A drag chain brings cables to a moving dispenser axis, and its last link must be towed by the axis housing. The datum is where the housing's back face meets the level of the link's underside. The link is 40 mm wide, centred 82 mm behind that face, and takes two M4 screws from above, 74 and 90 mm behind it. The housing has two M4 threads, 8 mm to the left of the link's screws and 20 and 36 mm below the datum. Allow 10 N in any direction from chain and cables. The chain's lower run passes 85 mm below. Nobody can reach a nut under the link once the axis is fitted. Annual need: 240.

The link has to be carried on an arm behind the housing, with threads in the arm itself. A laser-cut strip with one bend does this, and 304 stainless needs no coating over tapped holes.

The sheet is 4 mm thick, chiefly for the threads: M4 gets 4/0.7 = 5.7 turns without nuts. Strength follows easily. At the bend, 10 N x 82 mm/(34 x 4²/6) is about 9 MPa.

The arm is 104 mm long, so it supports the link's full width, which ends at 102 mm. The leg hangs down 44 mm against the housing, well above the chain's lower run, and has two clearance holes. The strip is 34 mm wide, which leaves 9 mm from the offset holes' centres to the edge. Tumbling takes off the sharp edges beside the cables.

The model, in CadQuery:

```python
"""Chain bracket."""

import cadquery as cq


def grid(us, vs):
    return [(u, v) for u in us for v in vs]


def both(offset, middle=0):
    return (middle - offset, middle + offset)


CLEARANCE = {3: 3.4, 4: 4.5, 5: 5.5, 6: 6.6, 8: 9}
LINK_W = 40
CHAIN_Y = 150
CHAIN_SCREW = 8
TOW_T, TOW_SCREWS = 4, grid([-8], (-20, -36))
MODULE_BACK = 68

reach = CHAIN_Y - MODULE_BACK
length = reach + LINK_W / 2 + 2

# Section of the sheet, bent at an inner radius of its thickness
bracket = (
    cq.Workplane("YZ")
    .moveTo(length, 0)
    .lineTo(2 * TOW_T, 0)
    .tangentArcPoint((0, -2 * TOW_T), relative=False)
    .lineTo(0, -44)
    .lineTo(TOW_T, -44)
    .lineTo(TOW_T, -2 * TOW_T)
    .tangentArcPoint((2 * TOW_T, -TOW_T), relative=False)
    .lineTo(length, -TOW_T)
    .close()
    .extrude(17, both=True)
)

# Clearance holes for the tow screws
bracket = (
    bracket.copyWorkplane(cq.Workplane("XZ"))
    .pushPoints(TOW_SCREWS)
    .hole(CLEARANCE[4], TOW_T)
)

# Tapped M4 holes for the chain
bracket = (
    bracket.copyWorkplane(cq.Workplane("XY"))
    .pushPoints(grid([0], both(CHAIN_SCREW, reach)))
    .hole(4, TOW_T)
)

result = bracket
```
